This is the floor plate of a two-wheeled classroom robot; everything else is screwed to it. Measure from the middle of the straight rear edge, x sideways and y forward, in mm.

M3 screws:
- ball caster: three on a 21 circle around (0, 91.5), one foremost
- motor clamps: (±63, 28.5), (±63, 42.5), (±70, 35.5)
- brackets of the upright face plate: (±35, 42.5), (±35, 56.5)
- circuit board: (±35, 7.5), (±35, 21.5)
- battery box: (±14, 48.5)

Other models need spare holes on the same 7 mm grid. The outline must match the face plate's: 169 by 120, front corners cut at 45° over 48.5. Each wheel pushes up with as much as 9.4 N, 99 from the centre line, through a clamp 22 wide. We need 500 a year, with no money for moulds.

The screw positions and the outline are given, so thickness and hole pattern are left to choose. Flat acrylic cut by laser needs no tool, and every hole comes in the same cut.

The wheels bend the plate crosswise. If only a strip as wide as the clamp carries this, less three holes, it has 12.1 mm of material at x = 49, the first hole column inside the clamps' screws. In 2.5 mm sheet that gives 9.4 × 50 / (12.1 × 2.5² / 6) = 37 MPa, about half of what acrylic bears.

Holes are 3.3 mm, an easy fit for M3. They fill every odd column and the whole rear row, with a double band round the sides, slopes and front, so the clamps' outer screws also land on the grid. Around the caster the middle grid holes are left out, as some would run into the caster's own. The battery box gets two holes of its own between the columns. Corners are rounded to 2.5 mm.

The model, in FreeCAD:

```python
"""Base plate."""

import math
import FreeCAD as App
import Part
from FreeCAD import Vector

PITCH = 7
HOLE_D = 3.3
PANEL_T = 2.5  # face and base
CORNER_R = 2.5
PANEL_W, PANEL_H, PANEL_CUT = 169, 120, 48.5
PANEL_ROWS, PANEL_COLUMNS = 16, 11  # columns on each side of the middle
PANEL_MARGIN = (PANEL_H - (PANEL_ROWS - 1) * PITCH) / 2
CASTER_PCD, CASTER_ROW = 21, 12  # three holes
BASE_REAR = 69  # from the front of the face plate back to this plate's rear edge
HEAD_H = 2
CELL_ROOM = 29.2
HOLDER_WALL = 1.2
HOLDER_W = CELL_ROOM + 2 * HOLDER_WALL
HOLDER_Y = PANEL_T + HEAD_H + 0.2 + HOLDER_W / 2  # middle of the battery box, back from the front of the face plate; just clears the screw heads behind that plate
HOLDER_SCREW_X = 2 * PITCH
SIDES = {"left": 1, "right": -1}  # only the signs count here, as the plate is symmetrical


def panel_y(row):
    """Distance of a row of holes from the panel's long edge."""
    return PANEL_MARGIN + row * PITCH


def polar(radius, angle):
    return radius * math.cos(math.radians(angle)), radius * math.sin(math.radians(angle))


PANEL_OUTLINE = [(-PANEL_W / 2, 0), (PANEL_W / 2, 0), (PANEL_W / 2, PANEL_H - PANEL_CUT), (PANEL_W / 2 - PANEL_CUT, PANEL_H),
                 (PANEL_CUT - PANEL_W / 2, PANEL_H), (-PANEL_W / 2, PANEL_H - PANEL_CUT)]


def panel_grid():
    """Column and row of each hole: the odd columns, a full row along the rear, and a double band round the sides, slopes and front."""
    for row in range(PANEL_ROWS):
        last = min(PANEL_COLUMNS, PANEL_ROWS + 4 - row)
        for column in range(-last, last + 1):
            if column % 2 or row == 0 or row >= PANEL_ROWS - 2 or abs(column) >= last - 1:
                yield column, row


def caster_holes(row):
    """The three holes of the caster's circle, the foremost first."""
    return [(x, panel_y(row) + y) for x, y in (polar(CASTER_PCD / 2, angle) for angle in (90, 210, 330))]


def panel_holes(bare_rows, *left_out):
    """The grid without the middle of bare_rows, and without the holes named by column and row."""
    return [(column * PITCH, panel_y(row)) for column, row in panel_grid() if (abs(column) > 1 or row not in bare_rows) and (column, row) not in left_out]


HOLDER_SPOTS = [(side * HOLDER_SCREW_X, HOLDER_Y) for side in SIDES.values()]
BASE_HOLES = panel_holes((11, 12, 13), (0, 14)) + caster_holes(CASTER_ROW) + [(x, BASE_REAR - y) for x, y in HOLDER_SPOTS]
outline = PANEL_OUTLINE
holes = BASE_HOLES
thickness = PANEL_T

points = [Vector(x, y, 0) for x, y in outline]
plate = Part.Face(Part.makePolygon(points + points[:1])).extrude(Vector(0, 0, thickness))
corners = [e for e in plate.Edges if e.BoundBox.ZLength > thickness / 2]
plate = plate.makeFillet(CORNER_R, corners)
plate = plate.cut([Part.makeCylinder(HOLE_D / 2, thickness + 2, Vector(x, y, -1)) for x, y in holes])

result = plate
Part.show(result)
```
